The rear brush of a tracked pool cleaner is a 40 x 2 mm PVC tube with a track wheel at each end. Your part joins tube and wheel, and is also the journal. It needs 160,000 a year, two per robot.

Measure outward from the tube's end. The tube has two opposite notches, 6 mm wide, and behind them two 6 mm holes centred 16 mm in. A plain acetal bearing, bored 24.4 narrowing to 24.0 mm, spans 6 to 27.7 mm. The wheel's hexagon socket, 19.2 mm across flats, spans 28 to 46 mm, and a 4.2 mm thread-forming screw holds the wheel from outside. During assembly the journal enters the frame sideways through a 25.2 mm slot.

Torque is up to 3.8 N m in service and 8.3 N m at stall. The track pulls sideways with 116 N, at stall 257 N, 39.5 mm out. The tube must fill and drain. Chlorinated water, 58 rpm.

Torque enters by the hexagon and leaves by the tube's notches, and the notches are the narrow place. Two keys touch the 2 mm wall over about 1.9 x 5.9 mm each, at 19 mm radius. At 3.8 N m they press with 9 MPa, at stall with about 20 MPa. Acetal and PVC both bear that.

Acetal also suits the journal, which turns in water without grease. The bearing is acetal too, and acetal wears faster on itself than on steel. But 116 N over 24 x 21.7 mm is only 0.2 MPa, at 0.07 m/s, so the pair is lightly loaded; its wear over the robot's life is still to be measured. The journal is 24 mm at its root and tapers by half a degree, which follows the bearing's own taper, so the play stays near 0.5 mm along its length. It is cored to about 18 mm for an even wall. At stall the track bends it by up to 257 x 23 N mm at the middle of the bearing, about 7 MPa in the hollow section.

Two slit fingers snap their barbs into the tube's holes, so no screw or glue is needed there. A 47 mm flange stops the plug at the tube's end. Four 3.2 mm holes in it let the tube flood and drain. Six small cores lighten the hexagon round its screw hole.

The part in build123d (millimetres):

```python
"""Rear adapter."""

import math
from build123d import *

DRAFT = 0.7
TAP = {2.9: (2.3, 3.3, 6.6), 3.5: (2.8, 4.0, 7.8), 4.2: (3.4, 4.7, 9.4)}  # thread-forming screw: pilot, clearance hole, boss
REAR_JOURNAL = 24
HEX_AF = 19
HEX_FROM = 168
HEX_TO = 186
BRUSH_L = 280
CORE_D = 40
CORE_WALL = 2
KEY_W, KEY_L, FLANGE_T, CATCH_HOLE = 6, 6, 2, 16
FLOOD_D, FLOOD_R = 3.2, 13.9  # holes through which the brush tubes flood and drain


def shape(points):
    """A sketch from corners (u, v) or (u, v, radius)."""
    corners = [Vector(p[0], p[1]) for p in points]
    ends, edges = [], []
    for k, (p, c) in enumerate(zip(points, corners)):
        a, b = (corners[k - 1] - c).normalized(), (corners[(k + 1) % len(corners)] - c).normalized()
        if len(p) > 2 and p[2]:
            half = math.radians(a.get_angle(b)) / 2
            back = p[2] / math.tan(half)
            edges.append(Edge.make_three_point_arc(c + a * back, c + (a + b).normalized() * (p[2] / math.sin(half) - p[2]), c + b * back))
            ends.append((c + a * back, c + b * back))
        else:
            ends.append((c, c))
    edges += [Edge.make_line(ends[k - 1][1], e[0]) for k, e in enumerate(ends) if (ends[k - 1][1] - e[0]).length > 1e-6]
    return Face(Wire(edges))


def rect(u0, u1, v0, v1, r=0):
    return shape([(u0, v0, r), (u1, v0, r), (u1, v1, r), (u0, v1, r)])


def polar(r, angle, u=0, v=0):
    return u + r * math.cos(math.radians(angle)), v + r * math.sin(math.radians(angle))


def prism(sketch, axis, start, end, draft=DRAFT):
    """The sketch drawn out along X (sketch in y, z), Y (x, z) or Z (x, y). It narrows toward end by the draft."""
    plane = {"X": Plane.YZ.offset(start), "Y": Plane.XZ.offset(-start), "Z": Plane.XY.offset(start)}[axis]
    way = Vector(*(float(axis == n) for n in "XYZ")) * (end - start)
    solid = Solid.extrude(plane * sketch, way)
    sides = [f for f in solid.faces() if abs(f.normal_at().dot(way.normalized())) < 0.5]
    return solid.draft(sides, Plane(plane.origin, z_dir=way), draft) if draft else solid


def peg(d, axis, start, end, u=0, v=0, draft=DRAFT):
    """A round boss or core pin, d across at start."""
    at = {"X": (start, u, v), "Y": (u, start, v), "Z": (u, v, start)}[axis]
    plane = Plane(at, z_dir=Vector(*(float(axis == n) for n in "XYZ")) * (end - start))
    length = abs(end - start)
    return Solid.make_cone(d / 2, d / 2 - length * math.tan(math.radians(draft)), length, plane) if draft else Solid.make_cylinder(d / 2, length, plane)


def around(solid, count, start=0):
    return [solid.rotate(Axis.Z, start + 360 * k / count) for k in range(count)]


def cut(*solids):
    add(list(solids), mode=Mode.SUBTRACT, clean=False)


def hexagon(af):
    return shape([polar(af / math.sqrt(3), 60 * k) for k in range(6)])


def brush_plug():
    """A plug for the brush tube with two keys and two snap fingers, and a flange with four flood holes."""
    r, catch, end = CORE_D / 2 - CORE_WALL, 2.5 - CATCH_HOLE, -5 - CATCH_HOLE
    keys = around(prism(rect(r - 1, CORE_D / 2 - 0.1, -KEY_W / 2 + 0.1, KEY_W / 2 - 0.1), "Z", 0, 0.1 - KEY_L), 2)
    barbs = around(prism(shape([(r - 1, catch), (r + 0.7, catch), (r + 0.7, catch - 1), (r - 0.4, catch - 4.5), (r - 1, catch - 4.5)]), "Y", -1.5, 1.5, 0), 2)
    slits = [prism(rect(-r - 1, r + 1, s * 3.6, s * 6), "Z", end - 1, -1.5) for s in (-1, 1)]
    floods = around(peg(FLOOD_D, "Z", -2, FLANGE_T + 1, FLOOD_R, 0, 0), 4, 45)
    return peg(2 * r - 0.06, "Z", 0, end, draft=0.5).fuse(peg(CORE_D + 7, "Z", 0, FLANGE_T, draft=0), *keys, *barbs).cut(peg(2 * r - 4.4, "Z", end - 1, -0.8, draft=0.6), *slits, *floods)


shoulder, end = HEX_FROM - BRUSH_L / 2, HEX_TO - BRUSH_L / 2
with BuildPart() as adapter:
    add([brush_plug(), peg(REAR_JOURNAL, "Z", 1, shoulder, draft=0.5), prism(hexagon(HEX_AF), "Z", shoulder, end, 0.5)])
    cut(peg(REAR_JOURNAL - 5.5, "Z", -2, shoulder - 2.6), peg(TAP[4.2][0] + 0.1, "Z", end + 1, end - 16, draft=0.5), *around(peg(3.4, "Z", end + 1, shoulder + 0.4, 6.6, 0, 0.5), 6))

result = adapter.part
```
